When a fuse blows, this part drops 60 mm, shows its colour to the ground and draws the melted link apart. Hot gas leaves through it.

Heights count from the carrier's lower opening, up positive. A spring presses down on the part at +81 mm with 66 N. Around it is a 26.5 mm bore. Inside it, an 18.6 mm liner ends at 0. At 0 the part passes a 23.4 mm round opening with a side slot, 10.5 mm wide, reaching 31 mm from the axis.

The link's tail, a 6.5 mm copper rope, comes down the liner's 13 mm bore. It must turn back up, with its inner side 20.5 mm from the axis, and so hold the part until the link melts. An 18 mm long buffer sleeve, with a 22.5 mm bore, is to cushion the landing at 0, at up to 1.3 kN.

Before release nothing may hang below −17 mm. Afterwards at least 25 mm must show below −48 mm. We need 20,000 a year.

The colour has to last and the part stands in hot gas, so it is moulded in red, flame-retardant, glass-filled PBT.

It is a sleeve 97.5 mm long, 23 mm outside and 19.2 mm inside, which slides over the liner. Its nose waits at −16.5 mm and ends at −76.5 mm, so 28.5 mm shows.

A collar at the top, 26.1 mm across and 3 mm thick, guides it in the bore. The spring sits on it, and the buffer is stretched on below. At 1.3 kN the collar's root shears at 6 MPa.

Near the nose a round shoe of 8 mm radius turns the rope. It reaches from 4.5 to 20.5 mm off the axis, which puts the rising side where it is wanted. At 9.5 mm wide it passes the slot. A 7.5 mm notch beneath keeps the rope on the shoe. The shoe is hollowed to thin it, but its walls are not even: 3.3 mm beneath the hollow, 5.3 mm on its outer side and 7.3 mm towards the axis. The thick side may sink or hold voids, so the first mouldings must be cut open there.

CAD program (CadQuery, mm):

```python
"""Indicator. The tail runs round the shoe at its nose, between the cheeks of a notch; z = 0 is the nose."""

from math import radians, tan
import cadquery as cq

EDGE = 0.5  # chamfer on turned edges
DRAFT = 0.6  # of the mouldings
SLOPE = tan(radians(DRAFT))
RING_Z = 48
SEAT_X = 20.5
STROKE, NOSE_Z, INDICATOR_D, INDICATOR_BORE, COLLAR_D, COLLAR_L = 60, 31.5, 23, 19.2, 26.1, 3
SHOE_R, SHOE_W, SHOE_WALL, SHOE_Z, NOTCH_W = 8, 9.5, 3.5, 14.5, 7.5
SHOE_X = SEAT_X - SHOE_R
BUFFER_L = 18
BUFFER_Z = RING_Z + STROKE
SPRING_Z = BUFFER_Z + BUFFER_L + COLLAR_L
INDICATOR_L = SPRING_Z - NOSE_Z
NECK_R = 0.5  # fillet under the collar

r, bore, neck = INDICATOR_D / 2, INDICATOR_BORE / 2, INDICATOR_L - COLLAR_L

body = (
    cq.Workplane("XZ")
    .moveTo(bore + SHOE_Z * SLOPE, 0)
    .lineTo(r - EDGE, 0)
    .lineTo(r, EDGE)
    .lineTo(r, neck - NECK_R)
    .tangentArcPoint((r + NECK_R, neck), relative=False)
    .lineTo(COLLAR_D / 2, neck)
    .lineTo(COLLAR_D / 2, INDICATOR_L)
    .lineTo(bore + (INDICATOR_L - SHOE_Z) * SLOPE, INDICATOR_L)
    .lineTo(bore, SHOE_Z)
    .close()
    .revolve(360, (0, 0, 0), (0, 1, 0))
)

notch = (
    cq.Workplane("XY")
    .box(r, NOTCH_W, SHOE_Z - SHOE_R + SHOE_WALL, centered=(True, True, False))
    .translate((r, 0, 0))
)

slot = (
    cq.Workplane("XZ", origin=(SHOE_X + 1, 0, SHOE_Z))
    .slot2D(2 * (SHOE_R - SHOE_WALL), SHOE_WALL, 90)
    .extrude(SHOE_W / 2, both=True)
)
shoe = (
    cq.Workplane("XZ", origin=(SHOE_X, 0, SHOE_Z))
    .moveTo(-SHOE_R, 0)
    .threePointArc((0, -SHOE_R), (SHOE_R, 0))
    .close()
    .extrude(SHOE_W / 2, both=True)
    .cut(slot)
)

result = body.cut(notch).union(shoe)
```
